- One of four posts that join the upper and lower plates of a gripper's body.
- Datum: the post's axis, and the lower plate's top face.
- The plates are 61 mm apart. An M6 screw comes through each on the axis, and reaches up to 10 mm into the post.
- A side window lies against the post, 10 mm from the axis. Two M4 screws hold it, at heights 21.5 and 39.5 mm, on the axis line.
- The window is on the left at some corners and on the right at others.
- Room lengthwise: 13 mm inward to an air cylinder, 14 mm outward to an end cover.
- Pull: 1,450 N over the four posts.
- Coolant mist.
- 2,000 a year.

At 2,000 a year the post should need as little cutting as possible. Flat bar of 6061-T6, 25 × 20 mm, gives all four sides as they come. It is sawn, and its ends are milled to 61 mm, because the length sets how parallel the plates lie. Then it is painted.

The 20 mm side puts a face 10 mm from the axis for the window. The 25 mm side fits between cylinder and end cover.

Each end has an M6 thread 12 mm deep, drilled to 15 mm. That leaves 4.5 mm between the drilling and the nearest M4 hole. The two M4 threads go right through the 20 mm, so either face can take a window, and one post serves all four corners. A pull of 363 N a post is light work for M6.

The part in CadQuery (millimetres):

```python
"""Corner post."""

import cadquery as cq

PITCH = {3: 0.5, 4: 0.7, 5: 0.8, 6: 1, 8: 1.25, 10: 1.5, 16: 1.5}  # coarse threads, but M16 is a fine one
POST_LENGTH = 61
CORNER_POST = (25, 20)
PANE_SCREWS = (-9, 9)


def tapped(body, face, thread, depth, past=3):
    """A blind thread, drilled so many pitches deeper."""
    return (
        body.faces(face).workplane(origin=(0, 0, 0))
        .hole(thread, depth)
        .faces(face).workplane(origin=(0, 0, 0))
        .hole(thread - PITCH[thread], depth + past * PITCH[thread])
    )


post = cq.Workplane("XY").box(*CORNER_POST, POST_LENGTH, centered=(True, True, False))
post = tapped(post, ">Z", 6, 12)
post = tapped(post, "<Z", 6, 12)
post = (
    post.faces(">Y").workplane(origin=(0, 0, POST_LENGTH / 2))
    .pushPoints([(0, dz) for dz in PANE_SCREWS])
    .hole(4)
)

result = post
```
